Four of these clamp a stepper motor together: front bell, steel stack and rear bell. Measured from the seat under the head, the shank passes 16.9 mm of bell through a 4.3 mm hole, then 118 mm of stack (0.25 mm more or less) through 4.4 mm holes, and finds an M4 thread in aluminium from 139.9 to 152.1 mm. The head lies in a notch 8.5 mm wide and 3.6 mm deep and must not stand out of it, since the machine's plate closes over it. Friction at about 45 mm radius has to carry 15 N m between stack and bell with ample reserve. The motor warms and cools daily. 20,000 a year.

With a friction of 0.15, four screws need 15 / (4 × 0.15 × 0.045) = 560 N each to carry the torque. I aim for 3 kN, about five times that. On M4's 8.8 mm² of stress area this is 340 MPa, which suits 23MnB4 tempered to class 8.8 with its 640 MPa yield.

The screw is 150 mm long. It engages 10.1 mm of aluminium thread, 2.5 diameters, and stops 2.1 mm short of the thread's end. Only the last 20 mm is threaded, which covers the engagement and any change in stack height. The rest stays at the 3.55 mm rolling blank. That slim, long shank stretches by about 0.2 mm under load, so daily warming changes the clamping force little.

A pan head 8 mm across and 3.1 mm high stays 0.5 mm inside the notch, and an H2 cross recess lets it be driven from the front. Heading from wire and thread rolling suit the length and number.

The part in build123d (millimetres):

```python
"""Tie screw. z = 0 lies under the head."""

from build123d import *

TIE_D = 4
TIE_SHANK = 3.55  # the blank on which the thread is rolled
TIE_LEN, TIE_THREAD = 150, 20
HEAD_D, HEAD_H, HEAD_SIDE, HEAD_TOP_D = 8, 3.1, 1.35, 4.9
CROSS_L, CROSS_W, CROSS_DEPTH = 4.4, 0.9, 2.1  # ISO 4757 H2 recess; its wings have upright walls
CROSS_MOUTH_D, CROSS_CORE_D, CROSS_POINT = 2.7, 2.3, 0.5  # its cone, which centres the bit
LEAD_IN = 0.4


def head_crown():
    """Three (radius, z) points on the rounded crown of the pan head."""
    return [(HEAD_D / 2, HEAD_SIDE), (HEAD_D / 2 - 0.5, HEAD_H - 0.65), (HEAD_TOP_D / 2, HEAD_H)]


def recess_cone():
    """The (radius, z) corners of the cone in the middle of the cross recess, from its mouth down."""
    return [(CROSS_MOUTH_D / 2, HEAD_H), (CROSS_CORE_D / 2, HEAD_H - CROSS_DEPTH), (0, HEAD_H - CROSS_DEPTH - CROSS_POINT)]


shank, thread = TIE_SHANK / 2, TIE_D / 2
with BuildPart() as screw:
    with BuildSketch(Plane.XZ):
        with BuildLine():
            Polyline(
                head_crown()[-1], *recess_cone(), (0, -TIE_LEN), (thread - LEAD_IN, -TIE_LEN), (thread, LEAD_IN - TIE_LEN), (thread, TIE_THREAD - TIE_LEN),
                (shank, TIE_THREAD - TIE_LEN), (shank, 0), (HEAD_D / 2, 0), head_crown()[0],
            )
            ThreePointArc(head_crown())
        make_face()
    revolve(axis=Axis.Z)
    with BuildSketch(Plane.XY.offset(HEAD_H)):
        Rectangle(CROSS_L, CROSS_W)
        Rectangle(CROSS_W, CROSS_L)
    extrude(amount=-CROSS_DEPTH, mode=Mode.SUBTRACT)

result = screw.part
```
